- Third support of a small robot: it holds a loose steel ball that rolls every way on smooth indoor floors.
- One is needed.
- Datum: the floor, under the ball's middle; mm.
- Ball: 9.5 across.
- Mounting face: flat, level, at height 10, facing down.
- Two screws with 2.18 threads, 6.7 to either side of the ball's middle, pass up into that face. Their heads are 4.2 across and 1.6 high.
- Load: about 2 N down through the ball when the robot starts off.
- The ball goes in by hand and must stay in when the robot is lifted.
- Floor seams are 1 high, and there is dust.

Only 0.5 mm lies between the ball's top and the mounting face, so the ball can't sit under a full base. The 1.5 mm base has a hole of 2.2 mm radius in its middle, and the ball bears on the rim of that hole. The hole also lets loose powder out after printing.

Below the base, four fingers surround the ball with 0.2 mm of play. A 1.2 mm slit and the two recesses for the screw heads part them, so the recesses cost no extra width. The lips close to about 0.3 mm inside the ball's radius. A cone at the mouth spreads them as the ball is pressed in, and they keep it in when the robot is lifted.

The mouth ends 2 mm over the floor, clear of a 1 mm seam.

The fingers are only about 1 mm thick at the ball's middle and must spring. I print the cup in PA12 powder, lying on its side, so that they bend along their layers.

CAD program (CadQuery, mm):

```python
"""Caster cup. Its origin is on the floor, under the ball."""

from math import sqrt
import cadquery as cq

PRINTED_HOLE = 2.6
HEAD_D = 4.2
TYRE_R = 21
MOTOR_H = 10
BALL_D, BALL_PLAY = 9.5, 0.2
CASTER_Y = 6.7
CUP_R, CUP_BASE, CUP_TAIL_R = 6.1, 1.5, 3
FINGER_R, FINGER_SLIT = 5.9, 1.2
CUP_MOUTH_Z, CUP_LEAD = 2, 0.4  # the fingers' lips stand 0.3 inside the ball's radius, and spring open as it is pressed in
CUP_VENT_R = 2.2
SHIM_T = 3
DECK_T = 3
LOWER_TOP = TYRE_R - MOTOR_H / 2
LOWER_Z = LOWER_TOP - DECK_T
CUP_TOP = LOWER_Z - SHIM_T


def mirrored(x, y):
    """A place with its mirror images across the x and y axes."""
    return sorted({(sx * x, sy * y) for sx in (1, -1) for sy in (1, -1)})


def caster_outline(hole):
    """The base of the caster: round at the ball, with a tail for each screw."""
    lean = (CUP_R - CUP_TAIL_R) / CASTER_Y
    across = sqrt(1 - lean ** 2)
    waist, tail = (CUP_R * across, CUP_R * lean), (CUP_TAIL_R * across, CASTER_Y + CUP_TAIL_R * lean)
    return (
        cq.Workplane("XY")
        .moveTo(waist[0], -waist[1])
        .threePointArc((CUP_R, 0), waist)
        .lineTo(*tail)
        .threePointArc((0, CASTER_Y + CUP_TAIL_R), (-tail[0], tail[1]))
        .lineTo(-waist[0], waist[1])
        .threePointArc((-CUP_R, 0), (-waist[0], -waist[1]))
        .lineTo(-tail[0], -tail[1])
        .threePointArc((0, -CASTER_Y - CUP_TAIL_R), (tail[0], -tail[1]))
        .close()
        .pushPoints(mirrored(0, CASTER_Y))
        .circle(hole / 2)
    )


under, seat = CUP_TOP - CUP_BASE, BALL_D / 2 + BALL_PLAY
tall = under - CUP_MOUTH_Z

fingers = (
    cq.Workplane("XY", origin=(0, 0, CUP_MOUTH_Z))
    .circle(FINGER_R)
    .extrude(tall)
    .faces("<Z")
    .edges()
    .fillet(CUP_LEAD)
)
# Room for the screw heads, and a slit: four fingers are left
room = (
    cq.Workplane("XY", origin=(0, 0, under))
    .rect(3 * CUP_R, FINGER_SLIT)
    .pushPoints(mirrored(0, CASTER_Y))
    .circle(HEAD_D / 2 + 0.5)
    .extrude(-tall)
)
base = caster_outline(PRINTED_HOLE).extrude(CUP_BASE).translate((0, 0, under))

ball = (
    cq.Workplane("XY")
    .sphere(seat)
    .rotate((0, 0, 0), (0, 0, 1), 90)
    .translate((0, 0, BALL_D - seat))
)
# the ball's lead-in
lead_in = cq.Workplane(
    obj=cq.Solid.makeCone(
        BALL_D / 2, BALL_D / 2 - 1.5 * CUP_LEAD, 2 * CUP_LEAD, pnt=cq.Vector(0, 0, CUP_MOUTH_Z)
    )
)
vent = cq.Workplane("XY", origin=(0, 0, CUP_TOP)).circle(CUP_VENT_R).extrude(-CUP_BASE)

result = fingers.cut(room).union(base).cut(ball).cut(lead_in).cut(vent)
```
